Two wheels turn side by side in a caster fork, on one fixed axle. It must come out for wheel changes. Distances are from the fork's middle.

- Fork sides: steel, from 93 to 108 on either side, both bored 50 H7.
- Wheel hubs with 50 mm bores and shim rings fill the space between the fork sides.
- A self-locking nut M50 x 1.5, 11 thick, bears on one fork side.
- On the other fork side, outside, a welded block has a flat face 28.6 mm from the axle's line. It can stop the axle from turning.
- Load: 20.6 kN from each wheel, at 45 on either side.
- Floor dust and water.
- Quantity: 240 a year.

Each wheel's load lies 55.5 mm inside the middle of its fork side, so the axle bends with 1.14 kN m. At 50 mm diameter that is 93 MPa. Tempered 42CrMo4 has ample reserve, and it resists wear from repeated wheel changes.

The axle is turned with a 68 mm head, 10 thick, that bears on one fork side. A flat milled on the head, 28 mm from the axis, lies against the block with 0.6 mm of play, so one spanner on the nut is enough. The shank is ground to 50 g6, to slide through both fork sides and the hubs by hand.

The thread begins 1 mm inside the outer fork face, so the nut clamps the fork and hubs and not the thread's end. Its run-out groove lies within the fork side, outside the span that bends. Three millimetres of thread stand out past the nut.

CAD program (CadQuery, mm):

```python
"""Caster axle."""

import cadquery as cq

KM10 = (50, 70, 11)
CASTER_HUB_L = 90
CASTER_BORE = 50
AXLE_SHIM = (62, 3)
CHEEK_T = 15
CHEEK_IN = CASTER_HUB_L + AXLE_SHIM[1]  # shim rings, chosen to suit, fill the fork as it is welded
CHEEK_OUT = CHEEK_IN + CHEEK_T
AXLE_HEAD = (68, 10)
AXLE_FLAT = 28
RELIEF_W, RELIEF_DEEP = 4, 1.6
HEAD_CHAMFER, THREAD_CHAMFER = 2, 1.5


def half_section(points):
    """The half section of a round piece, from (diameter, z) corners."""
    return cq.Workplane("XZ").polyline([(d / 2, z) for d, z in points]).close()


def relief(d, z):
    """A thread's run-out groove, from z upward."""
    return [(d - 2 * RELIEF_DEEP, z), (d - 2 * RELIEF_DEEP, z + RELIEF_W)]


AXLE_D, AXLE_END = CASTER_BORE - 0.02, CHEEK_OUT + KM10[2] + 3  # g6

thread = KM10[0]
head_d, head_t = AXLE_HEAD
axle = half_section([
    (0, -CHEEK_OUT - head_t),
    (head_d - 2 * HEAD_CHAMFER, -CHEEK_OUT - head_t),
    (head_d, -CHEEK_OUT - head_t + HEAD_CHAMFER),
    (head_d, -CHEEK_OUT),
    (AXLE_D, -CHEEK_OUT),
    (AXLE_D, CHEEK_OUT - 1 - RELIEF_W),
    *relief(thread, CHEEK_OUT - 1 - RELIEF_W),
    (thread, CHEEK_OUT - 1),
    (thread, AXLE_END - THREAD_CHAMFER),
    (thread - 2 * THREAD_CHAMFER, AXLE_END),
    (0, AXLE_END),
]).revolve(360, (0, 0, 0), (0, 1, 0))

flat = (
    cq.Workplane("XY", origin=(0, AXLE_FLAT, -CHEEK_OUT - head_t))
    .box(head_d, head_d, head_t, centered=(True, False, False))
)

result = axle.cut(flat)
```
